Ten a year are needed of the piece that closes the top of a rover's right shoulder, over a lift motor and the wheel cables, and comes off for service. Take x forward from the middle of the 62 mm wide shoulder, and y inboard from the outer edge of its 1.52 mm deep seat: the seat runs to the bridge at y 74, M2.5 threads lie at (27, 45), (27, 15) and (-26, 11), and a print hopper rises through a notch that is open to the rear, from x -13 and between y 22 and 58, with inner corners of 3.5 mm. It meets dust, sun and the touch of a hand, and must not stand in the hopper's way.

The lid carries nothing, so a flat blank will do. I laser cut it from 1.52 mm aluminium 5052-H32, which fills the seat's depth and leaves the top flush.

It is as wide as the shoulder, 62 mm, and 73.8 mm long. That leaves 0.1 mm at each end of the seat, so it drops in without fitting.

The notch repeats the shoulder's own, corners included, so no edge of the lid reaches past the shoulder into the hopper's way. Three plain 2.9 mm holes take M2.5 button screws; a countersink would use up most of so thin a sheet. There is no other opening: no cable or tool has to pass through the lid, and a slot of 20 x 7 mm near the bridge would leave about 130 mm² open to dust above the motor and the cables. For service, a thin blade lifts the lid at its sides, where the seat is open.

The model, in CadQuery:

```python
"""Right shoulder lid, drawn upside down: z = 0 is its top face. x is forward; the seat's outer edge is y = -1, and the bridge is at y = -75."""

import cadquery as cq

MILL_R = 3.5  # milled inside corners
LID_T = 1.52
CLEAR = {1.6: 1.8, 2: 2.2, 2.5: 2.9, 3: 3.4, 4: 4.5, 5: 5.5}
BRIDGE_Y = 150
RAIL_Y = 225
SHOULDER_W = 62
SHOULDER_L = RAIL_Y - BRIDGE_Y
NOTCH_X, NOTCH_FROM, NOTCH_TO = -13, -59, -23  # the hopper parks in the right shoulder
SHOULDER_LID_SCREWS = [(27, -46), (27, -16), (-26, -12)]


def panel_of(x0, x1, y0, y1):
    return (
        cq.Workplane("XY")
        .polyline([(x0, y0), (x1, y0), (x1, y1), (x0, y1)])
        .close()
        .extrude(LID_T)
    )


SHOULDER_LID_END = -1

hopper_notch = (
    panel_of(-SHOULDER_W, NOTCH_X, NOTCH_FROM, NOTCH_TO)
    .edges("|Z")
    .fillet(MILL_R)
)

lid = (
    panel_of(-SHOULDER_W / 2, SHOULDER_W / 2, -SHOULDER_L + 0.1, SHOULDER_LID_END - 0.1)
    .cut(hopper_notch)
    .faces(">Z")
    .workplane(origin=(0, 0, LID_T))
    .pushPoints(SHOULDER_LID_SCREWS)
    .hole(CLEAR[2.5])
)

result = lid
```
